We need a seat for the upward-looking ice sonar in the bow of a deep-sea survey vehicle, two a year. It spans the frame's two titanium side plates, whose inner faces are 190 mm apart. The sonar looks forward and 46° up, midway between them. Its back is 186 mm across and 96 mm high, with two M6 threads, 14 mm deep, 50 mm to each side of the middle. Its lead leaves at the middle and ends in an 18 mm plug that must pass. The sonar weighs 7.5 kg, with its centre about 100 mm out from its back; reckon with twice its weight during a lift. The seat stands in sea water for years and is not serviced.

The seat joins titanium plates and lives in sea water, so it is grade 2 titanium too and can be welded to both. It is a flat rectangle, 190 by 100 mm, laser-cut from 6 mm plate: as long as the gap, and just larger than the sonar's back. That back ends only 2 mm short of each side plate, so the seat is welded along its rear face alone: a 3 mm bead in front would hold the sonar off.

Doubled, the sonar's weight is 147 N. At 46° its centre lies 70 mm out horizontally, which twists the plate with 10 N m, or 5 N m towards each end. The stress is 3 × 5000 / (100 × 6²), about 4 MPa, so stiffness and ease of welding matter more than strength.

Two 6.6 mm holes, 100 mm apart, take the sonar's M6 screws from behind. A 22 mm hole in the middle passes the 18 mm plug, so the lead needn't be cut. All holes are plain, and the laser finishes the piece in one go.

CAD program (FreeCAD, mm):

```python
"""Sonar shelf."""

import FreeCAD as App
import Part
from FreeCAD import Vector

SHELF = 6
FRAME_IN = 95
UNIT_LEAD = 22
SONAR_SCREW = 50
CLEAR = {3: 3.4, 4: 4.5, 5: 5.5, 6: 6.6, 8: 9, 10: 11}

thick = SHELF
plain = [(SONAR_SCREW, 0, CLEAR[6]), (-SONAR_SCREW, 0, CLEAR[6]), (0, 0, UNIT_LEAD)]

flat = Part.makeBox(2 * FRAME_IN, 100, thick, Vector(-FRAME_IN, -50, 0))
holes = [Part.makeCylinder(d / 2, thick + 2, Vector(x, y, -1)) for x, y, d in plain]

result = flat.cut(holes)
Part.show(result)
```
